Covers the belt on top of a travelling arm, and the arm's left side. Datum: x from the beam's middle, y back, z from the bench, in mm.

- Beam: left face x = −15, z = 413 to 453. M3 threads in it at z = 422, y = 110, 270 and 440.
- The belt's idler and its screw reach up to z = 480.
- A carriage runs along the right side. Its top is at z = 478, but a bush round its lifting rod rises higher, from x = 53.5.
- In front an end plate begins at y = 43; behind, a hood begins at y = 492.
- The arm passes under a fixed panel edge at z = 487. At its left stop, a frame bar's face is at x = −24, above z = 427.
- Moves at 800 mm/s; solvent vapour.
- 60 a year.

The carriage needs the right side open, so the cover is an angle: one side on the beam, one roof over the belt. A single fold in 1.5 mm aluminium makes it, light enough for a moving arm.

The roof's top is at z = 483. It passes 4 mm under the fixed panel, and its underside at 481.5 clears the idler's screw. It ends at x = 52, 1.5 mm short of the bush, so it still covers the belt fully while the rod moves beside it.

The side lies flat against the beam down to z = 415. Three M3 button screws hold it through 3.4 mm holes. They alone stand out from it on the left, and their heads end at z = 425, so they pass below the frame bar.

The fold has an inside radius of 10 mm, which gives the arm a soft shoulder. The length of 447.5 mm leaves 0.5 mm to the end plate and 1 mm to the hood. The cover is powder coated.

CAD program (FreeCAD, mm):

```python
"""Arm cover."""

import math

import FreeCAD as App
import Part
from FreeCAD import Vector

LEFT = Vector(-1, 0, 0)
FRONT = Vector(0, -1, 0)
CLEAR = {2: 2.4, 3: 3.4, 4: 4.5, 5: 5.5}
FRAME_Z = 458
FRAME_H = 62
GUIDE = {9: (6.5, 20, 3.5, 10, 20, 39.9, (16, 15), 3), 12: (8, 25, 4.5, 13, 27, 34.7, (15, 20), 3.5), 15: (10, 40, 4.5, 16, 32, 58.8, (25, 25), 4)}
X_BEAM_TOP = 385
SADDLE_Z = X_BEAM_TOP + GUIDE[15][3]
SADDLE_T = 12
Y_BEAM_W = 30
Y_BEAM_FRONT = 53
Y_BEAM_Z = SADDLE_Z + SADDLE_T
ARM_TOP, ARM_EDGE, ARM_R, ARM_COVER_T = 483, 52, 10, 1.5
ARM_LEFT, ARM_STEP = -Y_BEAM_W / 2 - ARM_COVER_T, FRAME_Z - FRAME_H / 2 - 2  # ARM_STEP is a height 2 below the frame bar; the screw heads, which stand out to the left of the cover, stay under it
ARM_COVER_SCREWS = [(y, ARM_STEP - 3) for y in (110, 270, 440)]
NOSE_T = 10
HOOD_FRONT = 492


def folded(y, edge, top, left, bottom, t, r):
    """The section of a bent sheet at y: its outer face runs along top and down left, r is the inner bend radius."""
    cx, cz = left + t + r, top - t - r
    k = math.sqrt(0.5)

    def bend(radius):
        return Part.Arc(
            Vector(cx, y, cz + radius),
            Vector(cx - k * radius, y, cz + k * radius),
            Vector(cx - radius, y, cz),
        ).toShape()

    edges = [
        Part.makeLine(Vector(edge, y, top), Vector(cx, y, top)),
        bend(r + t),
        Part.makeLine(Vector(left, y, cz), Vector(left, y, bottom)),
        Part.makeLine(Vector(left, y, bottom), Vector(left + t, y, bottom)),
        Part.makeLine(Vector(left + t, y, bottom), Vector(left + t, y, cz)),
        bend(r),
        Part.makeLine(Vector(cx, y, top - t), Vector(edge, y, top - t)),
        Part.makeLine(Vector(edge, y, top - t), Vector(edge, y, top)),
    ]
    return Part.Face(Part.Wire(edges))


NOSE_FACE = Y_BEAM_FRONT - NOSE_T

section = folded(HOOD_FRONT - 1, ARM_EDGE, ARM_TOP, ARM_LEFT, Y_BEAM_Z + 2, ARM_COVER_T, ARM_R)
cover = section.extrude(FRONT * (HOOD_FRONT - 1 - NOSE_FACE - 0.5))

# The screw holes run 1 past the sheet on both sides
holes = [
    Part.makeCylinder(CLEAR[3] / 2, ARM_COVER_T + 2, Vector(ARM_LEFT + ARM_COVER_T + 1, y, z), LEFT)
    for y, z in ARM_COVER_SCREWS
]
cover = cover.cut(holes)

result = cover
Part.show(result)
```
